Two aluminium half blocks clamp a drone's boom and carry a motor each, one above and one below. Their front ends must be tied together and the lead chamber between them closed, 200 times a year. The joint front face is 24 x 24 mm with a 0.5 mm gap across its middle; from its centre, M2.5 threads lie 8 mm to each side and 6.5 mm up and down. The chamber's mouth is a cross, 21.6 mm wide and 21 mm high. One motor can pull its half away with 9 N, 23 mm behind this face, while a bolt holds the halves 45 mm behind it. The piece stands in the open air.

The part is flat and the pull small: of 9 N the bolt takes about half, and 9 x 22/45 = 4.4 N reaches this end. A laser-cut plate of 1.5 mm 5052 aluminium is enough. It is tumbled to take off the burr, and anodised black for the weather.

The plate is 24 x 24 mm, the size of the face. It overlaps the chamber's mouth by 1.2 mm at the sides and 1.5 mm above and below. Its corners are rounded to 2 mm.

Four 2.9 mm holes take the screws. Their 0.4 mm of play allows for the gap, which changes as the halves are clamped on the boom. At least 2.5 mm of metal stays between hole and edge. Turned over or by half a turn, the plate fits as well; turned by a quarter, its holes miss the threads.

The model, in build123d:

```python
"""End cap, drawn lying flat: x runs across the blocks' front face and y up it, both from its centre, and z = 0 lies against it."""

from build123d import *

SHEET = 1.5  # the plate's thickness
CLEAR = {2: 2.4, 2.5: 2.9, 3: 3.4, 4: 4.5}  # clearance holes, by thread
BLOCK_NOSE = 12
CAP_SCREW_Y = 8
CAP_SCREW_Z = 6.5

with BuildPart() as cap:
    with BuildSketch():
        RectangleRounded(2 * BLOCK_NOSE, 2 * BLOCK_NOSE, 2)
        with GridLocations(2 * CAP_SCREW_Y, 2 * CAP_SCREW_Z, 2, 2):
            Circle(CLEAR[2.5] / 2, mode=Mode.SUBTRACT)
    extrude(amount=SHEET)

result = cap.part
```
